Each time our switch snaps over, its lever lands on a bought rubber bush. Design the stud that holds this bush to the steel frame above.

The bush is bonded between steel sleeves, 12 mm bore, 24 mm outside, 14 mm long, and sits against the frame's underside. Its inner sleeve is 15 mm outside and stands 1 mm proud of the rubber and the outer sleeve at both ends. The frame plate is 5 mm thick. Its upper face lies flat against the box's wall, so nothing may stand proud there. The lever strikes the bush 10 mm below the frame's underside, with about 1 J by estimate, and then rests on it with about 140 N. The rubber gives roughly 2 mm. The inner sleeve must not work loose, as the switch may be used daily for years. One per switch, 3,000 a year, indoors.

With 1 J absorbed over 2 mm of rubber, the mean force is 500 N and the peak about 1 kN. At 10 mm from the frame, that bends the stud with 10 N·m. A 12 mm body fills the bush's bore and sees 9,700 / 170 = 57 MPa at its shoulder, 9.7 mm from the blow.

The body is 13.7 mm long, 0.3 mm shorter than the bush, and ends in a 16 mm head, 2 mm thick. The head keeps the inner steel sleeve on the stud and leaves the rubber free to move. The shoulder stops 0.3 mm short of the frame, so that setting the tail grips the sleeve between head and frame. With a 14 mm body the shoulder meets the frame just as the head meets the sleeve, and a bush 0.1 mm short is loose.

The tail is 8 mm thick and 5.3 mm long, to span the gap and the frame, and is set into a countersink, flush with the frame's upper face. If the clamped sleeve gave it no support, it would see about 200 MPa at the peak, so this joint belongs in the endurance test. Head, body and tail are plain steps, so the stud is cold headed from C10C, which sets well, and zinc plated.

The model, in build123d:

```python
"""Stop stud, drawn upside down: z = 0 is the frame's underside, and z points down to the head."""

from build123d import *

SHEET = 1.5
PIN_HEAD_H = 2
STOP_D = 12
STOP_TAIL = 8
SINK = 0.25
FRAME_T = 5
POST_BODY = 16
BUFFER_L = 14
NIP = 0.3  # the shoulder stops this far short of the frame, so that the head clamps the bush's inner sleeve


def revolved(profile):
    """A round piece from its radii and heights, bottom to top."""
    with BuildPart() as part:
        with BuildSketch(Plane.XZ):
            Polygon((0, profile[0][1]), *profile, (0, profile[-1][1]), align=None)
        revolve(axis=Axis.Z)
    return part.part


def steps(z, *sections):
    """The profile of (diameter, length) sections stacked from z."""
    profile = []
    for d, length in sections:
        profile += [(d / 2, z), (d / 2, z + length)]
        z += length
    return profile


def riveted(sections, tail, grip):
    """A pin on its shoulder at z = 0. Its tail is set to a head on sheet, and flush in plate."""
    if grip == SHEET:
        foot = steps(-grip - 1.5, (1.5 * tail, 1.5), (tail, grip))
    else:
        foot = [(tail * (0.5 + SINK), -grip), (tail / 2, tail * SINK - grip), (tail / 2, 0)]
    return revolved(foot + steps(0, *sections))


STOP_STUD = [(STOP_D, BUFFER_L - NIP), (POST_BODY, PIN_HEAD_H)], STOP_TAIL, FRAME_T + NIP

result = Pos(0, 0, NIP) * riveted(*STOP_STUD)
```
